This is the removable top cover of a quadcopter's body: 300 a year, out in sun and water jets, -20 to 50 °C.

Datum: your rim's plane, which holds the four arm axes, and the body's vertical axis; nose to -y, in mm.

- The shell below has a rim 2 wide with corners at (0, ±178), (±67, ±152) and (±138, ±81). A soft gasket lies between; its lip, 1.4 thick, rises 4 just inside your wall.
- Rubber seals of 44 diameter surround the arms, which leave at 45°.
- M3 screws come up at (0, ±158), (±123, 0) and (±70, ±128), through towers on the shell. Each tower ends in a socket 8.4 wide, from your rim's plane to 1.5 above it: your fixings stand in these, which keeps the gasket's gap at 1.5.
- Inside, equipment reaches 44 up within ±45 by ±90, 38 within ±88 by ±22, and screw heads 29 at (±124, ±46).

Nothing above limits the height. A technician must be able to lift it off a sticking gasket.

The rim has to press evenly on a soft gasket, and the screws need blind fixings so that no hole pierces the roof. Moulding gives both in one piece. At 300 a year the tool is a real cost, which I accept for the sealing. PC-ABS stays tough in the cold, but plain grades fade and turn brittle in the sun: it must be a UV-stabilised grade for outdoor use.

The wall is 2 mm, with 2° of draft on the sides. The arched roof rises to 72 mm and clears the equipment. The arm openings are half-rounds of 44 mm that run out at the rim.

Eight 8 mm bosses take heat-set M3 inserts. They are cored right up to the roof, which spares it a solid lump. Their walls are still 2.5 to 2.9 mm thick where they meet the 2 mm roof, and only about 1.2 mm would leave no trace: faint sink rings will show outside, so the tool needs a grained outer surface to hide them. A rib ties each boss to the side wall and starts 5 mm above the rim, clear of the gasket's 4 mm lip.

Beside each arm a small tab, 2 mm thick, stands out from the rim to lift the cover by.

The part in CadQuery (millimetres):

```python
"""Canopy."""

import math
import cadquery as cq

ARM_ANGLES = (45, 135, 225, 315)
PLAN = ((0, 178), (67, 152), (138, 81))  # a quarter of the outline
PLAN_R = 9
WALL = 2
DRAFT = 2
GASKET_LIP = (1.4, -2.8, 4)
BAND = 65  # half width of the canopy's arched middle
CREASE_R, BROW_R = 5, 2.5  # blends of the canopy's creases, and of its edge
PIP, PIP_R, PIP_H = (124, 80), 3.5, 1  # on the rear shoulders
TAB_ALONG, TAB = 33, (5, 9, 2)  # to lift the canopy by, on its rim beside each arm
HOOD = (  # y, height of the band, ridge (x, z), foot of the flank (x, z), height of the shoulder's edge
    (-190, 13, 146, -19, 153, -25, -27), (-152, 29, 146, -3, 153, -9, -11), (-116, 44, 144, 14, 151, 7, 5),
    (-81, 58, 138, 33, 146, 25, 23), (-46, 68, 129, 42, 138, 32, 29), (-10, 72, 118, 48, 129, 34, 28),
    (28, 71, 106, 52, 119, 35, 27), (66, 65, 95, 52, 109, 35, 26), (106, 55, 83, 48, 97, 34, 25),
    (148, 38, 73, 35, 86, 28, 21), (190, 13, 70, 11, 81, 6, 1))
SHELL_RIBS = {(0, -158): -90, (0, 158): 90, (-123, 0): 180, (123, 0): 0, (70, 128): 45, (-70, 128): 135, (-70, -128): 225, (70, -128): 315}  # each screw, and the way of its rib to the wall
BOSS_D = 8
SEAL_D = 44
ARM_FACE = sum(PLAN[1]) / math.sqrt(2)


def outline(points, radius, only=None):
    """A polygon, with all its corners rounded or those whose numbers are in only."""
    face = cq.Face.makeFromWires(cq.Wire.makePolygon([cq.Vector(*p) for p in points], close=True))
    corners = [cq.Vector(*points[k]) for k in (only or range(len(points)))]
    rounded = [v for v in face.Vertices() if any((v.Center() - c).Length < 1e-6 for c in corners)]
    return face.fillet2D(radius, rounded).outerWire()


def both_sides(half):
    """An outline from its right half."""
    return [*half, *[(-x, y) for x, y in half[::-1] if x]]


def plan_points(inset):
    """The body's outline with every side set in."""
    half = [*[(x, -y) for x, y in PLAN], *PLAN[::-1]]
    points = [cq.Vector(*p) for p in both_sides(half)]
    normals = [cq.Vector(0, 0, 1).cross((b - a).normalized()) for a, b in zip(points, points[1:] + points[:1])]
    return [(p + (m + n) * (inset / (1 + m.dot(n)))).toTuple()[:2] for p, m, n in zip(points, normals[-1:] + normals[:-1], normals)]


def plan(inset, z=0, wall=0):
    return outline(plan_points(inset), PLAN_R - wall).moved(cq.Location(cq.Vector(0, 0, z)))


def hood(wall=0):
    """The canopy's outer body, or with wall the room inside it."""
    sections = []
    for y, band, ridge_x, ridge_z, foot_x, foot_z, edge in HOOD:
        half = [(170, -40), (170, edge - wall), (foot_x - wall / 2, foot_z - wall), (ridge_x - wall / 2, ridge_z - wall), (BAND - wall / 4, band - 1.05 * wall)]
        section = outline(both_sides(half), CREASE_R, range(2, 8))
        sections.append(section.moved(cq.Plane.named("XZ", (0, y, 0)).location))
    sides = cq.Solid.makeLoft([plan(wall + z * math.tan(math.radians(DRAFT)), z, wall) for z in (-wall, 80)], True)
    body = cq.Workplane(obj=cq.Solid.makeLoft(sections)).intersect(cq.Workplane(obj=sides))
    if not wall:
        body = (
            body.faces().filter(lambda face: face.BoundingBox().zmin < 1)
            .edges().filter(lambda edge: edge.BoundingBox().zmin > 1)
            .fillet(BROW_R)
        )
    return body


# for heat-set inserts, cored on to the roof
boss = (
    cq.Workplane(obj=cq.Solid.makeCone(BOSS_D / 2, BOSS_D / 2 + 0.5, 50))
    .cut(cq.Workplane(obj=cq.Solid.makeCone(1.98, 1.48, 50)))
    .cut(cq.Workplane("XY").circle(2).extrude(5))
)
rib = (
    cq.Workplane("YZ", origin=(BOSS_D / 2 - 1, 0, 0))
    .polyline(both_sides([(0.45, GASKET_LIP[2] + 1), (0.9, 50)])).close()
    .extrude(20)
)
boss = boss.union(rib)
bosses = cq.Workplane("XY")
for (x, y), facing in SHELL_RIBS.items():
    bosses = bosses.union(boss.rotate((0, 0, 0), (0, 0, 1), facing).translate((x, y, 0)))
bosses = bosses.intersect(hood(WALL / 2))

canopy = hood()
upright = cq.Edge.makeLine(cq.Vector(*PIP, 0), cq.Vector(*PIP, 100))
shoulder = max(v.Z for v in upright.intersect(canopy.val()).Vertices())
pips = (
    cq.Workplane("XY", origin=(0, 0, shoulder + PIP_H - PIP_R))
    .pushPoints([(s * PIP[0], PIP[1]) for s in (-1, 1)])
    .sphere(PIP_R, direct=(0, 1, 0))
)
canopy = canopy.union(pips)

tab = (
    cq.Workplane("XY")
    .placeSketch(cq.Sketch().rect(*TAB[:2]).vertices().fillet(2))
    .extrude(TAB[2], taper=20)
)
for k, a in enumerate(ARM_ANGLES):
    canopy = canopy.union(tab.translate((ARM_FACE, (-1) ** (k + 1) * TAB_ALONG, 0)).rotate((0, 0, 0), (0, 0, 1), a))

canopy = canopy.cut(hood(WALL)).union(bosses)

port = (
    cq.Workplane(cq.Plane(origin=(ARM_FACE + 5, 0, 0), xDir=(0, 0, -1), normal=(1, 0, 0)))
    .circle(SEAL_D / 2)
    .extrude(-12)
)
for a in ARM_ANGLES:
    canopy = canopy.cut(port.rotate((0, 0, 0), (0, 0, 1), a))

result = canopy
```
